This is the lower half of a bolted wire clamp, live inside at 600 V, outdoors, 90 °C. We need 200,000 a year. Measure from its inner face on the bolt axis; x runs along the wires, at y ±13 mm.

- An ISO 4032 M8 nut pulls with 5.6 kN and must not turn at 9 N m.
- Two blades, 2 × 34, at x ±10, start 2 mm below the face and reach 9.5 deep from y -3.5 to 5.5, 7.5 beside that and 6.3 at their ends.
- A rubber seal, 28.8 × 40, lies on the same level. It has a hole 12.2 × 16 round the bolt, and notches in its edges: 12.6 wide from x ±12.4 outward, and 15 wide from y ±15.3 outward. Its rims need 1.2 mm round each blade.
- The upper jaw closes 14 mm from a 23 mm gap and tilts 14° each way. Its ribs are 2.2 wide, from x ±15 outward. It has a socket 12.4 × 19.6 × 8.5 deep round the bolt, which must be insulated between the wires. Room inside it: 33.4 × 45.6.
- A spacer on the front wall has two 2.6 mm pins at x ±5.5, 3.2 below the face, loaded with 425 N.

The nut's load settles the material: 5.6 kN on the hexagon's 91 mm² is 62 MPa, and more until the nylon settles against the nut's chamfer, so I use glass-filled nylon, flame retardant and injection moulded.

The nut sits 12.5 mm below the face in a hexagon pocket 13.2 mm across flats. The pocket stops it turning, and three ribs crushed by 0.2 mm hold it in. There are 3 mm of depth between nut and blades.

A sleeve 11.8 mm outside at its foot, with a wall of at least 1.2 mm, rises 17.1 mm round the bolt and enters the upper jaw's socket. Two forks guide the ribs. Their slots flare 14.5° from a 2.5 mm throat, so the jaw can tilt, and their tops, 9 mm high, end the travel at 14 mm.

The seal lies in a bed 2 mm deep. A lug is left standing at the front, because the bed would otherwise break into the pin holes. These are hexagons 2.5 mm across flats, which grip the round pins; one slide forms them. The outer walls lean in to clear the tilting jaw.

The model, in FreeCAD:

```python
"""Lower jaw, upside down: z = 0 is its inner face, +z points down into the jaw, and the front is at -y."""

import FreeCAD as App
import Part
from FreeCAD import Vector
from math import cos, radians, sin, tan

DRAFT = 1.0
GUIDE_DRAFT = 0.6
WALL, CORNER_R = 3.2, 0.8
LOWER_FACE, JAW_GAP = 29.5, 23.0
UPPER_FACE = LOWER_FACE + JAW_GAP
CHANNEL_Y = 13.0
BED = 2.0  # the lower seal and blades lie so far under the face, and the front stays open as the upper jaw rocks on the spacer
CLOSE = 12.0 + BED  # travel of the jaws
ROCK = 14.0
BLADE_X, BLADE_T, BLADE_L = 10.0, 2.0, 34.0
BACK_H, BACK_L, BLADE_END_H = 5.5, 27.0, 4.3
HUMP_H, HUMP_Y, HUMP_FLANK = 7.5, (-3.5, 5.5), 1.5  # off centre, so that a blade seats only one way round
SEAL_L = 28.8
TROUGH_W = 10.0
MOUTH_GAP, MOUTH_H = 1.2, 2.8  # the slot's mouth, all round each blade
ROOF_SLOPE = 28.0
NOTCH_SIZE = 12.0
SKIRT_H = 18.0
BAY_L = 12.4
SOCKET_H = 8.5
LOWER_L, LOWER_W, LOWER_H = 33.0, 41.0, 18.5
LOWER_EAVE_Y, LOWER_EAVE_H = 18.7, 12.1  # the walls lean in, so that the upper jaw's walls can rock past them
TURN_IN_H, LOWER_RIDGE_X = 4.5, 12.0  # the ends slope from here to the ridge
BOSS_R, BOSS_EDGE_R = 10.7, 3.0
HOLLOW_X, HOLLOW_Y, HOLLOW_H = 9.5, (2.0, 16.5), 10.5 + BED
LOWER_BAY_Y = (9.3, 15.0)
BED_PLAY, BED_DRAFT, LUG_L, LUG_Y = 0.2, 3.0, 14.6, 15.5  # the lug holds the spacer's pins
CORE_X, CORE_Y, CORE_D, CORE_H = 4.5, 6.7, 3.0, 7.5 + BED
FORK_BACK, FORK_X, FORK_W, FORK_H = 12.6, 14.7, 11.6, JAW_GAP - CLOSE
THROAT_W, THROAT_H = 2.5, 6.5
SLEEVE_D, SLEEVE_H, BORE_D = 11.8, FORK_H + SOCKET_H - 0.4, 8.4
NUT_SEAT, NUT_PLAY, NUT_RIB_D, NUT_CRUSH = 10.5 + BED, 0.2, 1.2, 0.2
PIN_X, PIN_D, PIN_L, PIN_DROP = 5.5, 2.6, 4.0, 8.2  # break pins
PIN_CRUSH = 0.1  # pressed into hexagon holes so much narrower
SPACER_TOP = UPPER_FACE - SKIRT_H
PIN_Z = LOWER_FACE - SPACER_TOP + PIN_DROP  # in the lower jaw
NUT_AF, NUT_H = 13.0, 6.8

X_AXIS, Y_AXIS, Z_AXIS = Vector(1, 0, 0), Vector(0, 1, 0), Vector(0, 0, 1)


def lean(height, angle=DRAFT):
    return height * tan(radians(angle))


def mirrored(half):
    """A whole outline from its right half."""
    return half + [(-u, v) for u, v in reversed(half) if u]


def closed(points):
    return Part.makePolygon(points + [points[0]])


def prism(points, direction):
    return Part.Face(closed(points)).extrude(direction)


def with_mirror(shape, normal):
    """The shape and its mirror image."""
    return Part.makeCompound([shape, shape.mirror(Vector(0, 0, 0), normal)])


def hexagon(apothem, z, turn=0):
    """Corners of a hexagon, the first one on +x before the turn."""
    radius = apothem / cos(radians(30))
    angles = [radians(60 * i + turn) for i in range(6)]
    return [Vector(radius * cos(a), radius * sin(a), z) for a in angles]


def rounded(corners, radius):
    """A closed wire with an arc at each corner."""
    arcs = []
    for i, corner in enumerate(corners):
        back = (corners[i - 1] - corner).normalize()
        ahead = (corners[(i + 1) % len(corners)] - corner).normalize()
        half = back.getAngle(ahead) / 2
        start = corner + back * (radius / tan(half))
        end = corner + ahead * (radius / tan(half))
        middle = corner + (back + ahead).normalize() * (radius / sin(half) - radius)
        arcs.append((start, middle, end))
    edges = []
    for i, (start, middle, end) in enumerate(arcs):
        edges.append(Part.Arc(start, middle, end).toShape())
        edges.append(Part.LineSegment(end, arcs[(i + 1) % len(arcs)][0]).toShape())
    return Part.Wire(edges)


def drafted_box(length, width, start, end, draft=DRAFT):
    """A centred block of this size at z = start, narrowing to z = end."""
    inset = lean(abs(end - start), draft)
    low = (length / 2, width / 2)
    high = (length / 2 - inset, width / 2 - inset)
    if end < start:
        low, high = high, low
    box = Part.makeWedge(
        -low[0], min(start, end), -low[1], -high[1], -high[0],
        low[0], max(start, end), low[1], high[1], high[0],
    )
    box.rotate(Vector(0, 0, 0), X_AXIS, 90)
    return box


def pocket(length, width, mouth, floor):
    """A drafted pocket with round inside corners, from z = mouth to z = floor."""
    core = drafted_box(length, width, mouth, floor)
    return core.makeFillet(CORNER_R, [e for e in core.Edges if abs(e.CenterOfMass.z - mouth) > 0.1])


def bays(span, apex):
    """Coring before and behind the bolt, up to one wall under a jaw's sloping back."""
    core = drafted_box(BAY_L, span[1] - span[0], 0, apex)
    core.translate(Vector(0, sum(span) / 2, 0))
    roof = Part.makeBox(2 * LOWER_L, 2 * LOWER_W, LOWER_W, Vector(-LOWER_L, -LOWER_W, -WALL))
    roof.Placement = App.Placement(Vector(0, 0, apex), App.Rotation(X_AXIS, -ROOF_SLOPE))
    core = core.cut(roof)
    core = core.makeFillet(CORNER_R, [e for e in core.Edges if e.CenterOfMass.z > 0.1])
    return with_mirror(core, Y_AXIS)


def blade_back():
    near, far = HUMP_Y
    end = [(BLADE_L / 2, 0), (BLADE_L / 2, BLADE_END_H), (BACK_L / 2, BACK_H)]
    hump = [(far + HUMP_FLANK, BACK_H), (far, HUMP_H), (near, HUMP_H), (near - HUMP_FLANK, BACK_H)]
    return end + hump + mirrored(end)[3:]


def blade_slots():
    """Each has a wider mouth, which the seal's rim plugs."""
    slot = prism([Vector(BLADE_X - BLADE_T / 2, y, z) for y, z in blade_back()], Vector(BLADE_T, 0, 0))
    sections = []
    for z in (0, MOUTH_H):
        gap = MOUTH_GAP - lean(z)
        x, y = BLADE_T / 2 + gap, BLADE_L / 2 + gap
        corners = [Vector(BLADE_X + u, v, z) for u, v in ((x, y), (-x, y), (-x, -y), (x, -y))]
        sections.append(rounded(corners, gap))
    mouth = Part.makeLoft(sections, True, True)
    return with_mirror(slot.fuse(mouth), X_AXIS)


def fork_slots(end):
    """They flare from a throat near the wires' level to z = end, so that the guide ribs slide and rock in them."""
    run = end + THROAT_H
    outline = mirrored([(THROAT_W / 2, 0), (THROAT_W / 2 + lean(abs(run), ROCK + 0.5), run)])
    points = [Vector(FORK_X - lean(abs(v)), u, v - THROAT_H) for u, v in outline]
    return with_mirror(prism(points, Vector(LOWER_L / 2 - FORK_BACK, 0, 0)), X_AXIS)


def island(x0, x1, y0, y1):
    """A rectangle left standing in the seal's bed, wider and with rounder corners towards z = BED."""
    flare = lean(BED, BED_DRAFT)
    parts = [
        prism(
            [Vector(x0, y0, 0), Vector(x1, y0, 0), Vector(x1 + flare, y0, BED), Vector(x0 - flare, y0, BED)],
            Vector(0, y1 - y0, 0),
        ),
        prism(
            [Vector(x0, y0, 0), Vector(x0, y1, 0), Vector(x0, y1 + flare, BED), Vector(x0, y0 - flare, BED)],
            Vector(x1 - x0, 0, 0),
        ),
    ]
    for x, y, angle in ((x1, y1, 0), (x0, y1, 90), (x0, y0, 180), (x1, y0, 270)):
        corner = Part.makeCone(0, flare, BED, Vector(x, y, 0), Z_AXIS, 90)
        corner.rotate(Vector(x, y, 0), Z_AXIS, angle)
        parts.append(corner)
    return parts


def seal_bed():
    """Sunk into the lower jaw's face, between the forks and round the lug, with a way out for each wire."""
    edge = SEAL_L / 2 + BED_PLAY
    near, far = CHANNEL_Y - TROUGH_W / 2, CHANNEL_Y + TROUGH_W / 2
    islands = island(-LUG_L / 2, LUG_L / 2, -LOWER_W, -LUG_Y)
    for x, y0, y1 in (
        (FORK_BACK, -FORK_W / 2, FORK_W / 2),
        (edge, -near, near),
        (edge, far, LOWER_W),
        (edge, -LOWER_W, -far),
    ):
        islands += island(x, LOWER_L, y0, y1) + island(-LOWER_L, -x, y0, y1)
    bed = Part.makeBox(LOWER_L + 2, LOWER_W + 2, BED, Vector(-LOWER_L / 2 - 1, -LOWER_W / 2 - 1, 0))
    return bed.cut(islands).removeSplitter()


apex = LOWER_EAVE_H + lean(LOWER_EAVE_Y, ROOF_SLOPE)
side = mirrored([(LOWER_W / 2, 0), (LOWER_EAVE_Y, LOWER_EAVE_H), (0, apex)])
front = mirrored([(LOWER_L / 2, 0), (LOWER_L / 2 - lean(TURN_IN_H), TURN_IN_H), (LOWER_RIDGE_X, LOWER_H)])
jaw = prism([Vector(-LOWER_L, y, z) for y, z in side], Vector(2 * LOWER_L, 0, 0))
jaw = jaw.common(prism([Vector(x, -LOWER_W, z) for x, z in front], Vector(0, 2 * LOWER_W, 0))).removeSplitter()
corners = [e for e in jaw.Edges if 0.1 < e.CenterOfMass.z < LOWER_EAVE_H - 0.1 and e.BoundBox.ZLength > 1]
jaw = jaw.makeFillet(CORNER_R, corners)

# Hollows under the blades
hollow = pocket(NOTCH_SIZE, HOLLOW_Y[1] - HOLLOW_Y[0], LOWER_H, HOLLOW_H)
hollow_x, hollow_y = HOLLOW_X + NOTCH_SIZE / 2, sum(HOLLOW_Y) / 2
jaw = jaw.cut([hollow.translated(Vector(i * hollow_x, j * hollow_y, 0)) for i in (-1, 1) for j in (-1, 1)])

# Hexagon boss
sections = []
for z in (HOLLOW_H, LOWER_FACE):
    inset = lean(z - HOLLOW_H, GUIDE_DRAFT)
    sections.append(rounded(hexagon(BOSS_R * cos(radians(30)) - inset, z), BOSS_EDGE_R - inset))
jaw = jaw.fuse(Part.makeLoft(sections, True, True)).removeSplitter()

# The seal's bed, blade slots and coring
jaw = jaw.cut(seal_bed())
jaw = jaw.cut(blade_slots().translated(Vector(0, 0, BED)))
jaw = jaw.cut(bays(LOWER_BAY_Y, apex))
jaw = jaw.cut([
    Part.makeCone(CORE_D / 2, CORE_D / 2 - lean(CORE_H), CORE_H, Vector(x, y, 0))
    for x in (-CORE_X, CORE_X)
    for y in (-CORE_Y, CORE_Y)
])

# Guide forks; with no wire in, their tops stop the jaws before the teeth meet
fork = drafted_box(LOWER_L / 2 - FORK_BACK, FORK_W, 0, -FORK_H, GUIDE_DRAFT)
fork_x = (LOWER_L / 2 + FORK_BACK) / 2
jaw = jaw.fuse([fork.translated(Vector(x, 0, 0)) for x in (-fork_x, fork_x)]).removeSplitter()
jaw = jaw.cut(fork_slots(LOWER_EAVE_H))
jaw = jaw.cut(fork_slots(-FORK_H - 1))

# Sleeve: it insulates the bolt. The bore is narrowest at the nut's seat
length = BED + SLEEVE_H
sleeve = Part.makeCone(
    SLEEVE_D / 2, SLEEVE_D / 2 - lean(length, GUIDE_DRAFT), length, Vector(0, 0, BED), Vector(0, 0, -1)
)
jaw = jaw.fuse(sleeve).removeSplitter()
length = NUT_SEAT + SLEEVE_H
bore = Part.makeCone(
    BORE_D / 2, BORE_D / 2 + lean(length, GUIDE_DRAFT), length, Vector(0, 0, NUT_SEAT), Vector(0, 0, -1)
)
jaw = jaw.cut(bore)

# Pocket for an ISO 4032 M8 nut, which crushes three ribs as it is pressed in
apothem = (NUT_AF + NUT_PLAY) / 2
nut = Part.makeLoft([
    closed(hexagon(apothem, NUT_SEAT)),
    closed(hexagon(apothem + lean(LOWER_FACE, GUIDE_DRAFT), NUT_SEAT + LOWER_FACE)),
], True, True)
jaw = jaw.cut(nut)
rib_r = (NUT_AF + NUT_RIB_D) / 2 - NUT_CRUSH
ribs = [
    Part.makeCone(
        NUT_RIB_D / 2, NUT_RIB_D / 2 - lean(NUT_H, GUIDE_DRAFT), NUT_H,
        Vector(rib_r * cos(radians(angle)), rib_r * sin(radians(angle)), NUT_SEAT),
    )
    for angle in (90, 210, 330)
]
jaw = jaw.fuse(ribs).removeSplitter()

# Holes for the spacer's pins
apothem, depth = (PIN_D - PIN_CRUSH) / 2, PIN_L + 0.3
hole = Part.makeLoft([
    closed(hexagon(apothem, 0, 30)),
    closed(hexagon(apothem - lean(depth, GUIDE_DRAFT), depth, 30)),
], True, True)
hole.rotate(Vector(0, 0, 0), X_AXIS, -90)
jaw = jaw.cut([hole.translated(Vector(x, -LOWER_W / 2, PIN_Z)) for x in (PIN_X, -PIN_X)])

result = jaw.removeSplitter()
Part.show(result)
```
